A serving robot talks to guests through a small loudspeaker on each side, behind holes in its cover. We need the piece that holds one speaker upright on the chassis deck. One design must serve both sides; 4,000 a year.

Take the deck's top, right under the speaker's seat, as datum. The speaker's flange seats on a vertical plane there, facing outward, with its centre 31 mm up. The speaker is 40 mm square and 18 mm deep, weighs 44 g, needs a 37 mm cut-out and has M3 holes on a 33 mm square. Its screws go in from outside.

The deck has M3 threads 36 mm inward, 14 mm to each side. A button-head screw, 7.6 mm across, stands on the deck 15 mm inward and 15 mm to one side; on the robot's other flank it is on the other side. The cover's roof is 57 mm above the deck.

The load is nothing, so the shape follows from the neighbours: an angle with a sole on the deck and an upright plate for the speaker. I cut and bend it from 1.9 mm mild steel and powder-coat it. The sheet is too thin for a good M3 thread, so four nuts are pressed in round the 37 mm cut-out, and the speaker can be fitted from outside with one tool.

The plate is 48 mm wide and ends 54 mm above the deck, 3 mm under the roof. The sole reaches 44 mm inward, 8 mm past its two screws.

The odd screw head on the deck would make a left and a right bracket. I put a 9 mm hole on both sides instead; one clears the head by 0.7 mm all round and the other stays empty, so one part number does for both flanks.

The model, in CadQuery:

```python
"""Speaker bracket, drawn where it sits on the robot's left: the origin is on the floor at the robot's middle, and +x is outward.

The brief's datum, the deck's top under the speaker's seat, is at (228, 0, 300).
"""

import cadquery as cq

SHEET_T = 1.9
CLEAR = {3: 3.4, 4: 4.5, 5: 5.5, 6: 6.6, 8: 9}  # clearance holes for metric screws
CLINCH_HOLE = {3: 4.2, 4: 5.4, 5: 6.4, 6: 8.75}
SIDES = (1, -1)

SPEAKER_CUT = 37  # cut-out
SPEAKER_PITCH = 33  # between the screw holes, both ways
SPEAKER_Z = 331
DECK_TOP = 300
POST_Y = 15
POST_SCREW_X = 213
SPEAKER_X = 228
SPEAKER_BRACKET_SCREWS = [(192, s * 14) for s in SIDES]

foot_x = SPEAKER_BRACKET_SCREWS[0][0] - 8
top_z = SPEAKER_Z + 23

bracket = (
    cq.Workplane("XZ")
    .polyline([
        (foot_x, DECK_TOP),
        (SPEAKER_X, DECK_TOP),
        (SPEAKER_X, top_z),
        (SPEAKER_X - SHEET_T, top_z),
        (SPEAKER_X - SHEET_T, DECK_TOP + SHEET_T),
        (foot_x, DECK_TOP + SHEET_T),
    ])
    .close()
    .extrude(24, both=True)
)
bracket = bracket.edges(cq.selectors.NearestToPointSelector((SPEAKER_X, 0, DECK_TOP))).fillet(2 * SHEET_T)
bracket = bracket.edges(
    cq.selectors.NearestToPointSelector((SPEAKER_X - SHEET_T, 0, DECK_TOP + SHEET_T))
).fillet(SHEET_T)

speaker_holes = (
    cq.Workplane("YZ", origin=(0, 0, SPEAKER_Z))
    .circle(SPEAKER_CUT / 2)
    .rarray(SPEAKER_PITCH, SPEAKER_PITCH, 2, 2)
    .circle(CLINCH_HOLE[3] / 2)
    .extrude(SPEAKER_X + 10)
)
deck_screws = (
    cq.Workplane("XY")
    .pushPoints(SPEAKER_BRACKET_SCREWS)
    .circle(CLEAR[3] / 2)
    .extrude(DECK_TOP + 10)
)
# clears the button-head screw on the deck, on either flank
post_screws = (
    cq.Workplane("XY")
    .pushPoints([(POST_SCREW_X, s * POST_Y) for s in SIDES])
    .circle(9 / 2)
    .extrude(DECK_TOP + 10)
)

result = bracket.cut(speaker_holes).cut(deck_screws).cut(post_screws)
```
